Needed: 20,000 covers a year for the electronics and camera of a 33 g indoor quadcopter that often crashes. Positions are in mm from the floor midway between its four rotor shafts, with the nose to −y and z up.

- Lens: 10 across, its face centred at (0, −35, 19.2) and tilted up 20°. It looks out of the cover, which locates on it.
- Rotor guards: radius 17.8 about (±23.5, ±23.5), up to z 23. Stay clear of them.
- Fixing points: 1.4 screws driven inward at y 0, z 16, into faces at x ±23.1; two ledges at x ±4.4 to ±6, y 24.6, top at z 22.4.
- Contents: wires up to z 26.5.
- Camera pad: foam with its free top at z 23.5, at y −25. Press it down by 0.7 to 0.9.
- Tail: a screw at (0, 18) is driven from above, and a 3 mm aerial leaves at (2, 22, 25.9).
- Status lamps inside must show through.
- Total height: 32 at most.

The cover has to be light, give in a crash and let the lamps show. Clarified, tinted polypropylene does all three, injection moulded with a 0.7 mm wall.

The lens passes through a 10.4 mm hole and locates the nose. A flap on each side reaches down to z 13.4 with a 1.6 mm screw hole, and the tail's edge rests on the ledges. Two screws therefore hold the whole cover.

Skirts follow the rotor guards at 18.1 mm radius, 0.3 mm clear, and lean 8°, which also frees them from the mould. A raised spine, about 29 mm above the floor, clears the wires, and ramps with rounded edges run from it to the lower wings. Inside, a rib ending at z 22.8 presses the camera's pad.

A slot 4.6 mm wide opens the tail over the screw and flares to 8.8 mm round the aerial. The underside is open, so the mould draws straight. Slides form only the lens hole and the two screw holes.

The part in build123d (millimetres):

```python
"""Canopy."""

import functools
from math import cos, radians, sin, tan
from build123d import *

ROTOR = 23.5  # half the distance between neighbouring shafts
DUCT_Z = 16
SIDE_BOSS_X = 23.1
DRAFT = 0.6
TILT = 20
LENS_Y = -35
LENS_Z = 19.2
LENS_L = 3.5
CANOPY_T, RIB_Y, RIB_Z = 0.7, -25, 22.8
SKIRT_Z, SKIRT_R, SKIRT_DRAFT, NOSE_FLARE = 22.4, 18.1, 8, 10
LENS_PROUD, LENS_HOLE, CHIN_Z, BROW_Z = 0.8, 10.4, 12.5, 25.8
SPINE = [(0, 28.8), (31, 27.6)]  # y and z along the top
RAMP = [(8.2, 29.8), (11.8, 26.3)]  # x and z from the spine down to a wing
WING_CROWN, WING_TIP_Z = (17.5, 25.7), 24.2
FLAP_DRAFT, FLAP_W, FLAP_END_W, FLAP_Z, FLAP_HOLE = 1, 7.6, 6, 13.4, 1.6
CHEEK_CUT = (-29, -33.4)  # y where a cheek leaves the skirt and where it meets the chin
TAIL_CUT = [(25.5, SKIRT_Z), (28.8, 24.6), (29.2, 31)]
SLOT_W, SLOT_Y, SLOT_FLARE_Y, SLOT_END_W = 4.6, 13.7, 22.6, 8.8
CANOPY_EDGE, BROW_ROUND, WING_ROUND = 1.6, 2, 2
ON_FLOOR = (Align.CENTER, Align.CENTER, Align.MIN)
HANGING = (Align.CENTER, Align.CENTER, Align.MAX)
CAMERA_PLANE = Plane((0, LENS_Y, LENS_Z), x_dir=(1, 0, 0), z_dir=(0, -cos(radians(TILT)), sin(radians(TILT))))


def slope(degrees):
    return tan(radians(degrees))


def by_camera(back, up):
    """y and z of a point so far behind the lens's face and above its axis."""
    point = CAMERA_PLANE.from_local_coords((0, up, -back))
    return point.Y, point.Z


def side_planes(x):
    """The planes of the two canopy screws, facing outward."""
    return [Plane((side * x, 0, DUCT_Z), x_dir=(0, 1, 0), z_dir=(side, 0, 0)) for side in (1, -1)]


BELOW, ABOVE = CHIN_Z - 2, 32  # the canopy's hull is built between these heights, then trimmed


def skirt_radius(z, inset):
    return SKIRT_R + inset + (z - SKIRT_Z) * slope(SKIRT_DRAFT)


@functools.cache
def canopy_hull(inset):
    """The canopy as a solid: its outside, or with an inset the room within."""
    face_y, face_z = by_camera(LENS_PROUD, 0)
    on_face = lambda z: (face_y + (z - face_z) * slope(TILT), z)
    on_flap = lambda z: (SIDE_BOSS_X + CANOPY_T + (DUCT_Z - z) * slope(FLAP_DRAFT), z)
    brow, shoulder = on_face(BROW_Z), on_flap(WING_TIP_Z)
    with BuildPart() as part:
        with BuildSketch(Plane.YZ.offset(-2 * ROTOR)) as side:  # nose, brow and spine
            with BuildLine():
                ThreePointArc(brow, *SPINE)
                Polyline(SPINE[-1], (SPINE[-1][0], BELOW - 2), on_face(BELOW - 2), brow)
            make_face()
            fillet(side.vertices().sort_by_distance((*brow, 0))[0], BROW_ROUND)
            if inset:
                offset(amount=-inset)
        extrude(amount=4 * ROTOR)
        with BuildSketch(Plane.XZ.offset(-2 * ROTOR)) as front:  # ramps, wings and flaps
            with BuildLine():
                Polyline((0, BELOW), (0, ABOVE), (RAMP[0][0], ABOVE), *RAMP)
                ThreePointArc(RAMP[1], WING_CROWN, shoulder)
                Polyline(shoulder, on_flap(BELOW), (0, BELOW))
            make_face()
            fillet([front.vertices().sort_by_distance((*corner, 0))[0] for corner in (shoulder, RAMP[1])], WING_ROUND)
            mirror(about=Plane.YZ)
            if inset:
                offset(amount=-inset)
        extrude(amount=4 * ROTOR, mode=Mode.INTERSECT)
        creases = part.edges().filter_by(GeomType.ELLIPSE).filter_by(lambda e: e.length > ROTOR and RAMP[0][0] < abs(e.center().X) < RAMP[1][0])
        fillet(creases, WING_ROUND - inset)
        foot = skirt_radius(BELOW - 1, inset)
        for way in (1, -1):  # a cone of room round each duct; the front ones run out straight along the nose
            with BuildSketch(Plane.XY.offset(BELOW - 1)):
                with Locations(Location((way * ROTOR, -ROTOR), way * NOSE_FLARE)):
                    Circle(foot)
                    Rectangle(2 * foot, ROTOR, align=(Align.CENTER, Align.MAX))
            extrude(amount=ABOVE - BELOW, taper=-SKIRT_DRAFT, mode=Mode.SUBTRACT)
            with Locations(Location((way * ROTOR, ROTOR, BELOW - 1), 90)):
                Cone(foot, skirt_radius(ABOVE, inset), ABOVE - BELOW + 1, align=ON_FLOOR, mode=Mode.SUBTRACT)
        skirts = part.faces().filter_by(lambda f: abs(f.normal_at().Z - sin(radians(SKIRT_DRAFT))) < 0.003)
        rims = [e for f in skirts for e in f.edges()]
        fillet([e for e in rims if rims.count(e) == 1 and e.center().Z > CHIN_Z and e.center().Y < TAIL_CUT[-1][0]], CANOPY_EDGE - inset)
    return part.part


@functools.cache
def canopy_underside():
    """All that lies below the canopy's lower edge and behind its tail."""
    far = 3 * ROTOR
    with BuildPart() as part:
        with BuildSketch(Plane.YZ.offset(-far)):
            Polygon((-far, 0), (far, 0), (far, ABOVE), (TAIL_CUT[-1][0], ABOVE), *TAIL_CUT[::-1], (CHEEK_CUT[0], SKIRT_Z), (CHEEK_CUT[1], CHIN_Z), (-far, CHIN_Z), align=None)
        extrude(amount=2 * far)
        with BuildSketch(Plane.YZ.offset(-far)) as flap:
            Polygon((-FLAP_END_W / 2, FLAP_Z), (FLAP_END_W / 2, FLAP_Z), (FLAP_W / 2, SKIRT_Z), (-FLAP_W / 2, SKIRT_Z), align=None)
            fillet(flap.vertices().group_by(Axis.Y)[0], WING_ROUND)
        extrude(amount=2 * far, mode=Mode.SUBTRACT)
    return part.part


@functools.cache
def canopy_slot():
    """The opening in the tail, over the rear screw; it flares round the aerial."""
    end = TAIL_CUT[-1][0]
    with BuildPart() as part:
        with BuildSketch(Plane.XY.offset(SKIRT_Z)):
            with Locations((0, SLOT_Y + ROTOR / 2)):
                SlotOverall(ROTOR, SLOT_W, rotation=90)
            Polygon((-SLOT_W / 2, SLOT_FLARE_Y), (SLOT_W / 2, SLOT_FLARE_Y), (SLOT_END_W / 2, end), (-SLOT_END_W / 2, end), align=None)
        extrude(amount=ABOVE - SKIRT_Z)
    return part.part


@functools.cache
def canopy_room():
    """The room within, less a rib from skirt to skirt that presses on the camera's pad."""
    lean = (ABOVE - RIB_Z) * slope(DRAFT)
    with BuildPart() as part:
        add(canopy_hull(CANOPY_T))
        with BuildSketch(Plane.YZ):
            Polygon((RIB_Y - CANOPY_T / 2, RIB_Z), (RIB_Y + CANOPY_T / 2, RIB_Z), (RIB_Y + CANOPY_T / 2 + lean, ABOVE), (RIB_Y - CANOPY_T / 2 - lean, ABOVE), align=None)
        extrude(amount=ROTOR, both=True, mode=Mode.SUBTRACT)
    return part.part


@functools.cache
def lens_opening():
    """Level, as its slide draws; round on the sloping face."""
    y, z = by_camera(LENS_PROUD + CANOPY_T / 2, 0)
    with BuildPart() as part:
        with BuildSketch(Plane.XZ.offset(-y - LENS_L)):
            with Locations((0, z)):
                Ellipse(LENS_HOLE / 2, (LENS_HOLE * cos(radians(TILT)) + CANOPY_T * sin(radians(TILT))) / 2)
        extrude(amount=ROTOR)
        with Locations(CAMERA_PLANE.offset(-LENS_PROUD - 2 * CANOPY_T)):
            Box(ROTOR, ROTOR, ROTOR, align=HANGING, mode=Mode.SUBTRACT)
    return part.part


@functools.cache
def make_canopy():
    with BuildPart() as part:
        add(canopy_hull(0))
        add([canopy_underside(), canopy_slot()], mode=Mode.SUBTRACT)
        add(canopy_room(), mode=Mode.SUBTRACT)
        add(lens_opening(), mode=Mode.SUBTRACT)
        with Locations(*side_planes(SIDE_BOSS_X)):
            Cylinder(FLAP_HOLE / 2, 4 * CANOPY_T, mode=Mode.SUBTRACT)
    return part.part


result = make_canopy()
```
